- Two water-cooled leads at about 1,050 V enter an insulating channel-shaped cover. Two of these parts close its mouth round them.
- Datum: the plane through both lead axes, and the midpoint between them.
- The leads lie 70 mm apart. Their insulated hexagon nuts are 41 mm across flats and 22 mm long, begin 4 mm inside the mouth, and are already tightened when the mouth is closed.
- The cover is 155 mm wide inside, with 5 mm walls. The space to close reaches 35 mm to each side of the plane.
- A board closes the cover's open side, but ends 29 mm short of the mouth. The two parts close this stretch too.
- Each side wall of the cover has one 5.5 mm hole for an M5 screw, 14 mm from the mouth and 23 mm from the plane, toward the open side.
- No opening wider than 6 mm, so that no finger gets in.
- Warm, dusty air and a 10 kHz field.
- Yearly need: 120.

Because the nuts are already in place, the closure has to split along the plane of the leads. Each half is a block 154.8 mm long, which drops into the 155 mm cover, and 34.5 mm deep, which leaves a 1 mm joint between the halves.

Two round notches of 49 mm diameter clear the nuts' corners, which measure 47.3 mm, by 0.8 mm. At the flats the gap is 4 mm, under the 6 mm allowed. The block is 28 mm thick. Flush with the cover's mouth, it covers the full 22 mm of each nut and ends 1 mm short of the board.

G10 laminate insulates, isn't heated by the field and stands the warmth. It is routed from thick board with both notches in the outline, so no mould is needed. Each end has an M5 thread about 15 mm deep, for a screw through the cover's wall. It sits 12 mm from the outer face, clear of the notch. Only the half on the cover's open side is screwed; the other is glued into the cover beforehand, and its threads stay empty.

The model, in FreeCAD:

```python
"""Lead gate. Two halves close the cover's mouth, and its side beyond the board, round the leads' insulated nuts; no gap is wider than 4."""

import FreeCAD as App
import Part
from FreeCAD import Vector

BODY_DEEP = 710
TAIL_Y = 760
LEAD_BOARD_Z = (593, 758)
LEAD_BOARD_T = 15
LEAD_PITCH = 70
LEAD_COVER_T = 5
LEAD_GATE_W = 28
LEAD_GATE_BORE = 49
LEAD_GATE_TAPPED = 20
LEAD_BOX_H = LEAD_BOARD_Z[1] - LEAD_BOARD_Z[0]
SIDES = (-1, 1)


def drill(point, way, diameter, depth):
    return Part.makeCylinder(diameter / 2, depth, point, way)


LEAD_CLAMP_T = TAIL_Y - BODY_DEEP - LEAD_BOARD_T

half = LEAD_BOX_H / 2 - LEAD_COVER_T - 0.1
part = Part.makeBox(LEAD_GATE_W, 2 * half, LEAD_CLAMP_T - 0.5, Vector(-LEAD_GATE_W / 2, -half, 0.5))
for s in SIDES:
    bore = drill(Vector(LEAD_GATE_W / 2, s * LEAD_PITCH / 2, 0), Vector(-1, 0, 0), LEAD_GATE_BORE, LEAD_GATE_W)
    screw = drill(Vector(0, s * LEAD_BOX_H / 2, LEAD_CLAMP_T - 12), Vector(0, -s, 0), 5, LEAD_GATE_TAPPED)
    part = part.cut(bore).cut(screw)

result = part.removeSplitter()
Part.show(result)
```
